- Joins a vacuum-formed ABS side skirt to the chassis of an indoor mobile robot. The skirt must show no screws on its outer face, and must come off for service.
- Datum: an M5 thread through the 5 mm main plate, opening downward.
- The skirt's flat, upright inner face stands 37 mm outboard of that thread. Its wall is 3 mm thick.
- A steel bulkhead stands 14.5 mm to one side of the thread.
- At the two front places a steel hanger also stands under the plate, 14 mm inboard of the thread.
- Load: a share of a skirt of about 0.4 kg, and knocks from feet.
- Each robot has four; that makes 1,600 a year.

A screw from below is hidden and easy to reach, so the skirt needs a lug that reaches in under the main plate. A formed sheet can't grow one, so I glue on a block. ABS on ABS bonds well and moves with heat at the same rate.

The block is 48 mm long: 37 mm from screw to skirt and 11 mm beyond the screw, which leaves 3 mm to the hanger at the front. It is 24 mm wide, which leaves 2.5 mm to the bulkhead. With 15 mm of height its end gives 360 mm² of glued face. That height also suits a standard M5 x 20 screw, which passes through the block and fills the 5 mm plate.

Its only feature is a plain 5.5 mm hole. It can be sawn from flat bar and drilled in a jig, with no mould to pay for, and the same block fits all four corners.

CAD program (CadQuery, mm):

```python
"""Skirt block. The origin is on the screw's axis at the block's underside, 15 below the main plate; +x points to the skirt."""

import cadquery as cq

COVER_WALL = 3
SKIRT_X = 255
SKIRT_BLOCK = (48, 24, 15)
SKIRT_SCREW_X = 215
CLEAR = {3: 3.4, 4: 4.5, 5: 5.5, 6: 6.6, 8: 9, 10: 11}  # ISO 273, medium

length, width, height = SKIRT_BLOCK
outer = SKIRT_X - COVER_WALL - SKIRT_SCREW_X

result = (
    cq.Workplane("XY")
    .center(outer - length / 2, 0)
    .rect(length, width)
    .extrude(height)
    .cut(cq.Workplane("XY").circle(CLEAR[5] / 2).extrude(height))
)
```
